- The pivot where the two frames of a scissor lift table cross. One per table, 1,500 a year.
- Measured from the table's centre plane, alike on both sides: inner arms from 108 to 123 mm, outer arms from 149 to 164 mm. Each has an 18 mm lined bush, 15 mm long.
- Between the inner arms runs a tube of 22 mm bore. A loose spacer fills the gap between inner and outer arm.
- It must go in from one side after the frames are put together, and come out again for service.
- The frames turn about 108° against each other in a full lift.
- Up to 5.1 kN passes from the outer to the inner arms. It is normally shared by both sides, but a twisted floor can put it all on one.
- The base rails stand 190 mm from the centre plane.
- Dusty air, no regular greasing.

A plain shaft suits a pivot that has to slide through four bushes in line. It is 17.9 mm in diameter for the 18 mm bores and 340 mm long, so it ends 20 mm short of each rail.

The worst load crosses 41 mm between the middles of an inner and an outer bush: 5,100 N x 41 mm = 209 Nm. With a section modulus of 563 mm³ that is about 370 MPa. S355 would yield, so the shaft is quenched and tempered 42CrMo4, with about twice that strength. Shared evenly, the load gives half the stress.

Both ends are the same: a 2 mm taper to find the bushes and a groove for an E-clip, 1 mm beyond the outer arm. With no head, the shaft can be sawn from bright bar, turned only at its ends and ground centreless. It is blackened, which hardly changes the fit.

The model, in CadQuery:

```python
"""Centre shaft."""

import cadquery as cq

ARM_T = 15
OUTER_Y = 149
PIN_D = 17.9
PIN_TAIL = 6
PIN_LEAD = (2, 0.6)  # length and depth of the taper that leads the shaft through its bushes
CLIP_D, CLIP_W, END_PLAY = 12, 1.35, 1  # groove for an E-clip DIN 6799 12
SHAFT_GRIP = 2 * (OUTER_Y + ARM_T)

length, depth = PIN_LEAD
end = SHAFT_GRIP / 2 + PIN_TAIL
groove = SHAFT_GRIP / 2 + END_PLAY

# half the shaft, as a profile of radius and height turned about z
bar = (
    cq.Workplane("XZ")
    .polyline(
        [
            (0, 0),
            (PIN_D / 2, 0),
            (PIN_D / 2, groove),
            (CLIP_D / 2, groove),
            (CLIP_D / 2, groove + CLIP_W),
            (PIN_D / 2, groove + CLIP_W),
            (PIN_D / 2, end - length),
            (PIN_D / 2 - depth, end),
            (0, end),
        ]
    )
    .close()
    .revolve(360, (0, 0, 0), (0, 1, 0))
    .mirror("XY", union=True)
)

result = bar
```
